We need the adapter that stays on the robot arm while a 0.6 kg robotic hand is slipped over it and removed. Datum: the open edge of the hand's cup, z into the cup.

Arm side, to ISO 9409-1-31.5-4-M5: a 40 mm rim to centre on, a 20 mm centre bore, four M5 threads on a 31.5 mm circle at 45° to the axes, and a 5 mm pin on that circle at +y. The M5 screws have low heads, 8.5 mm across and 3.5 mm high.

Hand side: a cup with a 46 mm bore, 7 mm deep. Four M2.5 screws come radially through its wall at z = 4, on the x and y axes, and their tips end 18.9 mm from the centre.

The four fingers can press 40 N in all, at z = 231 on average. Dry indoor use, frequent changes, 200 a year.

The plate must fill the cup without adding length, so it is 7 mm high and 45.96 mm across, which leaves 0.04 mm for slipping on. It is a round part and is turned from both ends, then drilled. A 1 mm deep recess of 40 mm centres it on the arm's rim.

The M5 heads sink into 9 mm counterbores, 3.7 mm deep, so they stay 0.2 mm below the top. That leaves 2.3 mm of metal under them above the recess.

The load makes 40 N × 0.231 m = 9.2 N m, or about 200 N at one radial screw across 46 mm. 7075 suits the short M2.5 threads, which hold about 4 mm of screw. The thread at +y breaks into the pin's hole, but the screw ends 0.6 mm short of it. A 0.5 mm chamfer on top leads the cup on, and anodising protects the faces.

CAD program (CadQuery, mm):

```python
"""Arm plate."""

import cadquery as cq

LEAD_IN = 0.3
PITCHES = {1.6: 0.35, 2: 0.4, 2.5: 0.45, 3: 0.5}
ARM_PLATE_D, ARM_PLATE_H, ARM_PLATE_PLAY = 46, 7, 0.04
RECESS_D, RECESS_H, CENTRING_D, MOUNT_R = 40, 1, 20, 15.75  # ISO 9409-1-31.5-4-M5 tool flange
MOUNT_HOLE_D, MOUNT_HEAD, MOUNT_PIN_D = 5.5, (9, 3.7), 5  # its four low-head M5 screws (DIN 7984) and its dowel
SIDE_HOLE_Z = 4
SIDE_HOLE_DEPTH = 6.2


def tapped(x, z, size, depth):
    """A blind metric thread with its deeper core hole."""
    pitch = PITCHES[size]
    core = size - pitch
    core_depth = depth + 3 * pitch
    return (
        cq.Workplane("XY", origin=(x, 0, z))
        .polyline([
            (0, 0),
            (0, size / 2),
            (-depth, size / 2),
            (-depth, core / 2),
            (-core_depth, core / 2),
            (-core_depth - 0.3 * core, 0),
        ])
        .close()
        .revolve(360, (0, 0), (1, 0))
    )


def make_arm_plate():
    r, recess_r, bore_r = (ARM_PLATE_D - ARM_PLATE_PLAY) / 2, RECESS_D / 2, CENTRING_D / 2
    plate = (
        cq.Workplane("XZ")
        .polyline([
            (recess_r + LEAD_IN, 0),
            (r, 0),
            (r, ARM_PLATE_H - 0.5),
            (r - 0.5, ARM_PLATE_H),
            (bore_r, ARM_PLATE_H),
            (bore_r, RECESS_H),
            (recess_r, RECESS_H),
            (recess_r, LEAD_IN),
        ])
        .close()
        .revolve(360, (0, 0), (0, 1))
        .faces(">Z").workplane(origin=(0, 0, 0))
        .polarArray(MOUNT_R, 45, 360, 4)
        .cboreHole(MOUNT_HOLE_D, *MOUNT_HEAD)
        .faces(">Z").workplane(origin=(0, 0, 0))
        .pushPoints([(0, MOUNT_R)])
        .hole(MOUNT_PIN_D)
    )
    side_hole = tapped(r, SIDE_HOLE_Z, 2.5, SIDE_HOLE_DEPTH)
    for k in range(4):
        plate = plate.cut(side_hole.rotate((0, 0, 0), (0, 0, 1), 90 * k))
    return plate


result = make_arm_plate()
```
